Each folding arm of a small quadcopter turns on one of these, 240,000 a year, and clicks home on it; heights are from the arm's middle. It stands between lug faces at ±2.5 mm, round a post 3.0 mm across at its lower end and 3.12 mm at the upper lug, in a 5.1 mm pocket 0.6 mm deep in the lower lug, where ribs 1.8 and 1.2 mm wide face each other, and the arm has 5.2 mm bores with a 7.0 mm chamber, 2.0 mm high, between them. A 2 mm ball in the arm, its centre 3.7 mm from the axis when free, is sprung inward with 4.5 N, rising to 7.5 N over 0.65 mm, and must press the arm on its stops against 3.6 mN·m; from the 1.8 mm rib, the ball stops at 4° and 114° on front arms and at −4° and −124° on rear ones.

One disc can serve both kinds of arm if it has three notches: at 0, 118 and −128 degrees. Each lies 4 degrees beyond where the ball stops, so the ball rests on the rounded edge of a sloping flank and keeps pushing the arm home. There it is pressed in by 0.39 mm, at 6.3 N, and the edge rises 1.8 mm per radian, which gives 11 mN·m before friction against the 3.6 asked.

Acetal slides well under the ball and in the arm's bores, and it moulds cheaply in this number. The collars are 5.0 mm across and carry the arm. The rim is 6.6 mm across and 1.6 mm thick, 0.2 mm clear all round in its chamber. A larger rim would bottom the ball, which already uses 0.60 of its 0.65 mm there.

Two slots of unlike width in the lower end fit the ribs, so the disc can't turn or be put in the wrong way round.

CAD program (CadQuery, mm):

```python
"""Hinge disc. The collars are the arm's bearing. The first notch and the second serve a front arm, the first and the third a rear one."""

from math import cos, hypot, radians, sin, tan
import cadquery as cq

RIB_DRAFT = 0.6
LEAD_IN = 0.3
FRONT = dict(way=1, fold=110)
REAR = dict(way=-1, fold=120)  # opens further, to bring the rotors' middle near the centre of mass
TONGUE = 2.45
LUG_FACE = TONGUE + 0.05
POST_D, POCKET, DISC_KEYS = 3.0, 0.6, (1.8, 1.2)  # the disc stands in a pocket of the lower lug, on two unlike keys
DISC_D, DISC_COLLAR_D, DISC_T = 6.6, 5.0, 1.6
POST_END = LUG_FACE + POCKET
BALL_D = 2
BALL_TRAVEL = 0.65
SLEEVE_AT = DISC_D / 2 + 0.05  # the plunger's own push widens this gap by the hinge's play
BALL_OUT = SLEEVE_AT + BALL_D / 2 - BALL_TRAVEL
BALL_PRELOAD = 0.25  # even at a notch's bottom the ball is pushed in further than the hinge has play
NOTCH_ANGLE, NOTCH_EDGE, NOTCH_LEAD = 130, 0.6, 4  # each notch lies 4 degrees beyond its stop, so that the ball stays on a flank's rounded edge and presses the arm home
NOTCH_R = BALL_OUT + BALL_PRELOAD - BALL_D / 2 / sin(radians(NOTCH_ANGLE / 2))


def lean(height, angle):
    return abs(height) * tan(radians(angle))


def polar(r, angle):
    return r * cos(radians(angle)), r * sin(radians(angle))


def notch_angle(arm):
    """From the disc's first notch to the one that this arm uses beside it."""
    return arm["way"] * (arm["fold"] + 2 * NOTCH_LEAD)


def disc_key(way, w, grow):
    x0, x1 = sorted((way * (POST_D / 2 + 0.1 - 4 * grow), way * DISC_D / 2))
    return (
        cq.Workplane("XY")
        .box(x1 - x0, w + 2 * grow, POCKET + grow, centered=(False, True, False))
        .translate((x0, 0, -POST_END))
    )


top, r = LUG_FACE - 0.05, POST_D / 2 + 0.05

flange = cq.Workplane("XY").circle(DISC_D / 2).extrude(DISC_T / 2, both=True)
notch = (
    cq.Workplane("XY")
    .polyline([(0, 0), polar(3, -NOTCH_ANGLE / 2), polar(3, NOTCH_ANGLE / 2)])
    .close()
    .extrude(DISC_T, both=True)
    .translate((NOTCH_R, 0, 0))
)
for angle in (0, notch_angle(FRONT), notch_angle(REAR)):
    flange = flange.cut(notch.rotate((0, 0, 0), (0, 0, 1), angle))
flange = (
    flange.edges("|Z")
    .filter(lambda e: hypot(e.Center().x, e.Center().y) > DISC_D / 2 - 0.01)
    .fillet(NOTCH_EDGE)
)

collar = (
    cq.Workplane("XY", origin=(0, 0, -POST_END))
    .circle(DISC_COLLAR_D / 2)
    .extrude(top + POST_END)
    .faces("<Z or >Z")
    .edges()
    .chamfer(0.15)
)

post_hole = (
    cq.Workplane("XZ")
    .polyline([
        (0, -POST_END),
        (r, -POST_END),
        (r + lean(top + POST_END, RIB_DRAFT), top - LEAD_IN),
        (r + LEAD_IN + 0.05, top),
        (0, top),
    ])
    .close()
    .revolve(360, (0, 0, 0), (0, 1, 0))
)

disc = flange.union(collar).cut(post_hole)
for way, w in zip((1, -1), DISC_KEYS):
    disc = disc.cut(disc_key(way, w, 0.03))

result = disc
```
